Technicians who set up a table-top robot want a light upright beside its first joint, to which they can tie a 50 g target. It turns with the joint's round housing, 90 mm across. A webbing strap, 12 mm wide and 2 mm thick, goes round the housing and then round the upright, at 0.5 to 12.5 mm above the housing's lower end. The target hangs at least 210 mm above that end, and the upright may reach 20 mm below it. It should weigh under 100 g, survive a 20 N knock at the top, feel smooth to the hand and take a push-in plug at its upper end. 2,500 a year.

A strap grips a round tube evenly, and a tube needs no more work than sawing and deburring. I take extruded 6063 tube, 19.05 mm across with a 1.5 mm wall, cut it to 260 mm and powder coat it.

With 18 mm below the housing's end, the strap lies well clear of the lower cut and the top stands at 242 mm. The tube weighs 82.7 mm² × 260 mm × 2.7 g/cm³ = 58 g.

A 20 N knock at the top bends it over the strap with 20 × 0.23 = 4.6 Nm. Divided by 337 mm³ that is 14 MPa, far below what 6063-T6 bears. The strap will give way first and let the post lean, which does less harm than a broken mount.

The open 16.05 mm bore takes the plug, which also covers the sawn edge at hand height. The lower end stays open, and a plain saw cut would leave its edges sharp to the hand. So both cuts are deburred and their edges broken by 0.3 mm, inside and out, before the tube is coated.

The model, in OpenSCAD:

```openscad
// Post. It stands on z = 0, its lower cut, which is 18 mm below the housing's lower end.

$fn = 96;

POST_D = 19.05;
POST = 260;
POST_WALL = 1.5;

bore = POST_D - 2 * POST_WALL;
outside = POST_D;
height = POST;
edge = 0.3;  // both cuts are broken inside and out, before coating

// Half section of a tube, with all four corners chamfered.
module ring_section(bore, outside, height, edge) {
    ri = bore / 2;
    ro = outside / 2;
    polygon([
        [ri + edge, 0],
        [ro - edge, 0],
        [ro, edge],
        [ro, height - edge],
        [ro - edge, height],
        [ri + edge, height],
        [ri, height - edge],
        [ri, edge]
    ]);
}

rotate_extrude()
    ring_section(bore, outside, height, edge);
```
